- Job: carries one of the two spring clips that hold work on a microscope's stage, and lets the clip swing by hand.
- Datum: the base's top face, z = 0. The post screws into an M4 hole through a 10 mm iron deck.
- Clip: 0.5 mm thick, 7 mm wide, with a 4.7 mm hole. Its underside sits at z = 8.
- Above the clip: a wave washer, 4.6 x 8 mm, 0.5 mm thick as fitted, pressing with 40 N.
- On top: a knurled M3 screw with an 8 mm seating face, reaching 4.5 mm below it. Tightening it fully must not lock the clip.
- Load: 10 N sideways at the clip.
- Indoors, with flux fumes and handling.
- 6,000 a year.

The clip must keep the same drag however hard the screw is tightened. The top therefore ends in a 4.4 mm spigot, 1 mm high, exactly clip plus washer. The screw seats on the spigot and the washer keeps its 0.5 mm.

The post is turned from free-cutting brass and nickel plated against fumes and fingers. Its 7.5 mm body gives the clip a flat shoulder at z = 8 and seats on the base below. A 3 mm relief above the M4 thread lets that shoulder pull down fully.

This neck is the weakest section: 10 N x 8.25 mm over 2.65 mm³ gives 31 MPa, low for brass. To keep the neck solid, the M3 hole's drill point stops 0.75 mm above the base. The thread is 6.5 mm deep, so the screw cannot bottom. The body has no flats; the post is gripped on its round and set with thread locker.

The model, in CadQuery:

```python
"""Clip post."""

import cadquery as cq

POST_H = 8
SPIGOT_D = 4.4
SPIGOT_H = 1
EDGE = 0.3

top = POST_H + SPIGOT_H  # the clip swings on a spigot, on which its screw seats

post = cq.Workplane("XY").circle(7.5 / 2).extrude(POST_H).faces("<Z or >Z").edges().chamfer(EDGE)
spigot = cq.Workplane("XY", origin=(0, 0, POST_H)).circle(SPIGOT_D / 2).extrude(SPIGOT_H)

# stem below the post, with a narrower neck
stem = cq.Workplane("XY", origin=(0, 0, -6)).circle(4 / 2).extrude(4.5).faces("<Z").edges().chamfer(EDGE)
neck = cq.Workplane("XY", origin=(0, 0, -1.5)).circle(3 / 2).extrude(1.5)

# stepped screw hole with a conical bottom
bore = (
    cq.Workplane("XZ")
    .polyline([(0, 0.75), (2.5 / 2, 1.5), (2.5 / 2, 2.5), (3 / 2, 2.5), (3 / 2, top), (0, top)])
    .close()
    .revolve(360, (0, 0), (0, 1))
)

result = post.union(spigot).union(neck).union(stem).cut(bore)
```
